- Purpose: soften the knock when a robot's shoulder or elbow overruns its travel and a cast aluminium lug meets a steel stop block.
- One pad sits on each end of two blocks. One kind should serve all four places.
- Block end faces: about 24.5 × 20 mm at the shoulder and 23.5 × 20 mm at the elbow, radially by axially.
- The lug covers about 13.5 × 18 mm of the pad at the shoulder and 15.5 × 18 mm at the elbow.
- Worst push: 1,029 N m at 100 mm radius, or 10.3 kN, at the shoulder.
- Grease, dust and some spatter.
- 1,200 a year.

No rubber of this size carries 10.3 kN: on 13.5 × 18 mm that is 42 MPa, which squashes it nearly flat. The steel behind takes such a push. The pad takes the first knock, and it must be cheap to renew.

It is a plain block of 22 × 19 mm, 8 mm thick. That stays within the smaller end face, 23.5 × 20 mm, so one pad fits all four places and no edge hangs over to be torn. At 100 mm radius, the whole 8 mm is about 4.6° of swing, and the pad can give only part of that to slow the arm.

I choose NBR because grease is about, and 90 Shore A because a softer grade would bottom sooner. The pads are cut by water jet from 8 mm sheet: the outline needs no mould, and both faces stay flat for glue. A laser would char the edges of NBR this thick, and its smoke would hold hydrogen cyanide. The corners have 1 mm radii.

The model, in CadQuery:

```python
"""Stop pad."""

import cadquery as cq

STOP_PAD = (22, 19, 8)


def make_stop_pad():
    return (
        cq.Workplane("XY")
        .box(*STOP_PAD, centered=(True, True, False))
        .edges("|Z")
        .fillet(1)
    )


result = make_stop_pad()
```
